Users switch a polar rover off, charge it and program it from below, without opening its body. The master switch and a service socket need a sheltered place in the belly; 10 a year.

Datum: belly skin z = 0, z up into the body.

- Belly: 8 mm of foam under a thin film. The opening may take up to 50 × 80 mm, and the frame's ribs begin at z = 35.
- Toggle switch: body 13.2 × 7.9 × 9.7 plus 4.2 of tags, M6 bush 9 long. The lever's tip stands 17 from the body.
- Socket: M8 thread 10 long, with a flange 12 across and a screw cap, together 10 high.
- Switch and socket are sealed, and each brings a washer that seals its hole.
- The switch is worked by a gloved finger; its body must not turn.
- Nothing may stand out more than 2 mm under the belly, where snow and stones pass.
- −40 °C, meltwater.

The lever sets the depth. It reaches 15 mm past a 2 mm floor, so a well 19.5 deep keeps it 4 mm inside the belly line. The switch's tags then end at z = 35.4, just above the underside of the frame's ribs, so no rib may cross there.

The well is a slot 38 wide with its round ends centred on switch and socket, 28 apart. That puts the wall 19 mm from the centre of each, which leaves room for a gloved finger.

I print it in ABS. The walls carry little and are 1.2 thick. The floor holds both threads' nuts and is 2. The holes are 6.2 and 8.2. Two ribs on the inner side stand 0.2 off the switch's flanks and keep it from turning.

A flange, 4 wide and 1.5 thick, lies under the skin. Glued all round, it closes the cut foam against water and stays within the 2 mm allowed.

The part in CadQuery (millimetres):

```python
"""Switch cup."""

import cadquery as cq

CUP = (38, 28, 19.5)  # in the belly, for a gloved finger: width, from the master switch to the service socket, and depth
CUP_WALL = 1.2
CUP_FLOOR = 2
CUP_FLANGE = 4
FLANGE_T = 1.5  # thickness
PRINT_PLAY = 0.2
LEAD_IN = 0.4
SWITCH_CASE = (13.2, 7.9, 9.7)
SWITCH_BUSH = (6, 9)
SERVICE_SOCKET = (8, 10)  # M8 panel socket: thread and its length


def cup_outline(grow=0.0):
    width = CUP[0] + 2 * grow
    return cq.Workplane("XY").slot2D(CUP[1] + width, width, 90)


CUP_SWITCH, CUP_SOCKET = (0, -CUP[1] / 2), (0, CUP[1] / 2)

well = cup_outline().extrude(CUP[2], both=True)
flange = cup_outline(CUP_WALL + CUP_FLANGE).extrude(-FLANGE_T)
cup = (
    cup_outline(CUP_WALL)
    .extrude(CUP[2] + CUP_FLOOR)
    .faces(">Z")
    .edges()
    .chamfer(2 * LEAD_IN)
    .union(flange)
    .cut(well)
)
cup = (
    cup.faces(">Z")
    .workplane(origin=(0, 0, 0))
    .pushPoints([CUP_SWITCH])
    .hole(SWITCH_BUSH[0] + PRINT_PLAY)
    .pushPoints([CUP_SOCKET])
    .hole(SERVICE_SOCKET[0] + PRINT_PLAY)
    .pushPoints([(0, CUP_SWITCH[1] + s * (SWITCH_CASE[1] / 2 + 1.2)) for s in (-1, 1)])
    .box(SWITCH_CASE[0], 2, 3, centered=(True, True, False))  # keep the switch from turning
)

result = cup
```
